Indoor robots roll on this tyre, over hard floors where screws and swarf lie about.
- It must be 140 mm across and at most 40 mm wide.
- It sits on an aluminium rim, 111 mm across, that reaches 15 mm from the tyre's middle on the closed side and 19 mm on the other.
- The rim has three ring grooves, 3 mm wide, 1 mm deep and 8 mm apart, centred on the tyre's middle. It also has 16 round-bottomed flutes of 3 mm radius, 1.2 mm deep, running 17 mm in from the closed-side face.
- A cover, 113 mm across and 3 mm thick, lies on that face and should end flush with the sidewall.
- Load is 500 N, with shocks of 1,500 N. Drive torque peaks at 6 N m, both ways.
- The rim can reach 87 °C.
- 1,500 a year.

A solid tyre has nothing to puncture. Natural rubber grips well, and the peak pull of 86 N under 500 N asks for a friction of only 0.17. But common natural rubber ages fast above about 80 °C, and the rim can reach 87 °C. So the tyre is of a heat-resistant compound of it, with a low-sulphur cure and antioxidants, rated for 90 °C. It is moulded straight onto the primed rim, so it bonds and fills the grooves and flutes, which hold side load and torque. Low-sulphur rubber bonds less readily to metal, so the primer is one made for such a cure.

The tyre is 36 mm wide. A 3 mm step on the closed side takes the cover with 0.15 mm of play, flush with the sidewall.

The tread has 45 straight cross grooves, about 2.5 mm deep. They run along the axle, so the two mould halves draw off them freely, parting at the middle of the tread. Two ring grooves, about 1.7 mm deep, split the blocks into three rows. These are undercuts and need slides, so their flanks lean by 15°. The blocks' edges and feet at the cross grooves are rounded. Under the cross grooves stay at least 9 mm of rubber.

CAD program (build123d, mm):

```python
"""Tyre, of natural rubber with a low-sulphur cure and antioxidants, rated for 90 C, since the rim can reach 87 C."""

from math import radians, tan
from build123d import *

TYRE_D = 140
TYRE_W = 36
SIDEWALL_D = 128  # flat up to here
SHOULDER_D, SHOULDER_W = 136, 34
CROWN_D, CROWN_W = 139, 30.5  # the tread's edges
SHOULDER_BLEND = 2
COVER_GAP = 0.15  # round the outer cover's edge
SEAM_W, SEAM_H = 0.5, 0.15  # the mould's lines, round the tread's middle and round each sidewall
TREAD_BLOCKS = 45
TREAD_DEPTH = 2.6
TREAD_FLOOR_W = 3.4
TREAD_DRAFT = 12
TREAD_EDGE, TREAD_EDGE_RUN_OUT, TREAD_ROOT = 1, 15, 0.6  # the blocks' edges and feet are rounded
TREAD_END_DROP = 1.5  # the floor of a cross groove falls away at the sidewall
TREAD_END_RUN = 2.5
RING_GROOVE_Z = 9.3
RING_GROOVE_FLOOR_W = 3
RING_GROOVE_DRAFT = 15  # straight flanks with sharp corners
RING_GROOVE_DEPTH = 1.8
BLOCK_ANGLE = -2.1
COVER_D = 113
FLANGE_T = 3
SCREW_ANGLE = -9
RIM_D = 111
RIM_GROOVES, RIM_GROOVE_PITCH, RIM_GROOVE_W, RIM_GROOVE_DEPTH = 3, 8, 3, 1  # key the rubber against side loads
FLUTES, FLUTE_D, FLUTE_DEPTH, FLUTE_L = 16, 6, 1.2, 17  # key it against the torque; they lie between the rim's screw holes
RIM_TOP = TYRE_W / 2 - FLANGE_T
FLUTE_R = (RIM_D + FLUTE_D) / 2 - FLUTE_DEPTH
RIM_IN_TYRE = SCREW_ANGLE - BLOCK_ANGLE
HANGING = (Align.CENTER, Align.CENTER, Align.MAX)


def corners(sketch, *points):
    """The sketch's vertices at these points of its plane."""
    return [sketch.vertices().sort_by_distance((x, y, 0))[0] for x, y in points]


def cross_groove():
    """The room between two rows of tread blocks, on +x."""
    floor, tread, half = TYRE_D / 2 - TREAD_DEPTH, TYRE_D / 2 - SEAM_H, TREAD_FLOOR_W / 2
    mouth = half + (tread - floor) * tan(radians(TREAD_DRAFT))
    flare = mouth + 1.5 * TREAD_EDGE
    side = [(floor, half), (tread, mouth), (tread + (flare - mouth) * tan(radians(TREAD_EDGE_RUN_OUT)), flare), (tread + TREAD_DEPTH, flare)]
    with BuildSketch() as section:
        Polygon(*[(x, -y) for x, y in side], *reversed(side), align=None)
        fillet(corners(section, (floor, half), (floor, -half)), TREAD_ROOT)
        fillet(corners(section, (tread, mouth), (tread, -mouth)), TREAD_EDGE)
    level = TYRE_W / 2 - TREAD_END_RUN
    with BuildPart() as groove:
        extrude(section.sketch, amount=level, both=True)
        for end in (-1, 1):
            fall = Vector(-TREAD_END_DROP, 0, end * TREAD_END_RUN)
            extrude(Pos(0, 0, end * level) * section.sketch, amount=fall.length, dir=fall)
    return groove.part


def tread_pitch():
    """One pitch of the tyre, from the middle of a block to the middle of the next."""
    tread, floor, wall = TYRE_D / 2 - SEAM_H, TYRE_D / 2 - RING_GROOVE_DEPTH, TYRE_W / 2
    gap = cross_groove()
    with BuildPart() as pitch:
        with BuildSketch(Plane.XZ) as section:
            shoulder = [(CROWN_D / 2, CROWN_W / 2), (SHOULDER_D / 2, SHOULDER_W / 2)]
            side_seam = [((SIDEWALL_D + SEAM_W) / 2, wall), (SIDEWALL_D / 2, wall + SEAM_H), ((SIDEWALL_D - SEAM_W) / 2, wall)]
            Polygon((RIM_D / 2, 0), (TYRE_D / 2, 0), (tread, SEAM_W / 2), (tread, RING_GROOVE_Z), *shoulder, *side_seam, (RIM_D / 2, wall), align=None)
            fillet(corners(section, *shoulder), SHOULDER_BLEND)
            flare = RING_GROOVE_DEPTH * tan(radians(RING_GROOVE_DRAFT))
            low, high = RING_GROOVE_Z - RING_GROOVE_FLOOR_W / 2, RING_GROOVE_Z + RING_GROOVE_FLOOR_W / 2
            groove = [(floor, high), (floor, low), (TYRE_D / 2, low - flare), (TYRE_D / 2, high + flare)]
            Polygon(*groove, align=None, mode=Mode.SUBTRACT)
            mirror(about=Plane.XZ)
            with Locations((RIM_D / 2 - RIM_GROOVE_DEPTH / 2, 0)), GridLocations(0, RIM_GROOVE_PITCH, 1, RIM_GROOVES):
                Rectangle(RIM_GROOVE_DEPTH, RIM_GROOVE_W)  # fills the rim's grooves
            with Locations((0, RIM_TOP)):
                Rectangle(COVER_D / 2 + COVER_GAP, FLANGE_T, align=Align.MIN, mode=Mode.SUBTRACT)
        revolve(axis=Axis.Z, revolution_arc=360 / TREAD_BLOCKS)
        add(gap, rotation=(0, 0, 180 / TREAD_BLOCKS), mode=Mode.SUBTRACT)
    return pitch.part


pitch = tread_pitch()
first, *others = [place * pitch for place in PolarLocations(0, TREAD_BLOCKS)]
with BuildPart() as tyre:
    add(first.fuse(*others, glue=True))
    with Locations((0, 0, RIM_TOP)), PolarLocations(FLUTE_R, FLUTES, start_angle=RIM_IN_TYRE + 180 / FLUTES):
        Cylinder(FLUTE_D / 2, FLUTE_L, align=HANGING)  # fills the rim's flutes

result = tyre.part
```
